Inside a printer's hood a pellet hose rises from the rear, passes one fixed point under the roof, and hangs from there in a loop to the moving head. You design that fixed point.

The roof is a flat steel sheet, and the hanger will be welded to its underside before painting. The hose is 32 mm thick. Its axis must be level and 90 mm below the roof, and run at 45° to the hood's walls. An open rubber grommet, which snaps into a 40 mm round hole in thin sheet, guards the hose against the edge. As the head travels, the loop tugs in every direction; reckon with 20 N at the hose's axis, many times a minute. The air is warm and dry. We need 120 a year.

A plain angle of 1.5 mm steel does this. One leg, 40 x 100 mm, lies under the roof for the weld. The other hangs down 125 mm, square to the hose, with the 40 mm hole centred 90 mm below the roof. That leaves 30 mm of sheet beside the hole and 15 mm under it. The angle is simply welded on at 45° to the walls.

The worst pull is along the hose, which bends the hanging leg at its fold: 20 N x 90 mm on a section 100 x 1.5 mm gives 48 MPa. That is low enough for a load that keeps returning. The leg gives way by about 0.8 mm, which doesn't matter to a hose.

DC01 welds to the roof and is powder coated with it. The piece is laser cut and folded once.

The model, in build123d:

```python
"""Hose hanger."""

from build123d import *

X = Vector(1, 0, 0)
Z = Vector(0, 0, 1)
SKIN_T = 1.5
GROMMET_HOLE = 40
HANGER_DROP = 90


def outline(points, plane=Plane.XY):
    """A closed outline through (x, y) or (x, y, corner radius)."""
    with BuildSketch() as s:
        with BuildLine():
            Polyline(*[p[:2] for p in points], close=True)
        make_face()
        for radius in sorted({p[2] for p in points if len(p) > 2 and p[2]}):
            fillet([s.vertices().sort_by_distance((*p[:2], 0))[0] for p in points if p[2:] == (radius,)], radius)
    return plane * s.sketch


def folded(points, t, plane=Plane.XY):
    """The section of a folded sheet. The points follow one face, and the metal lies to their left."""
    line = [Vector(p) for p in points]
    left = [Z.cross((b - a).normalized()) for a, b in zip(line, line[1:])]
    near, far = [], []
    for p, before, after in zip(line, [left[0], *left], [*left, left[-1]]):
        q, turn = p + (before + after) * (t / (1 + before.dot(after))), before.cross(after).Z
        radii = (0, 0) if abs(turn) < 1e-6 else (2 * t, t) if turn > 0 else (t, 2 * t)
        near.append((p.X, p.Y, radii[0]))
        far.append((q.X, q.Y, radii[1]))
    return outline(near + far[::-1], plane)


def boss(points, way, d, length, mode=Mode.ADD):
    with Locations([Plane(Vector(p), z_dir=way) for p in points]):
        Cylinder(d / 2, length, align=(Align.CENTER, Align.CENTER, Align.MIN), mode=mode)


def drill(points, way, d, depth):
    """Holes that start at the points. A tapped hole is drawn at its thread's major diameter."""
    boss(points, way, d, depth, Mode.SUBTRACT)


with BuildPart() as p:
    extrude(folded([(40, 0), (0, 0), (0, -HANGER_DROP - 35)], SKIN_T, Plane.XZ), 50, both=True)
    drill([(0, 0, -HANGER_DROP)], X, GROMMET_HOLE, SKIN_T)

result = p.part
```
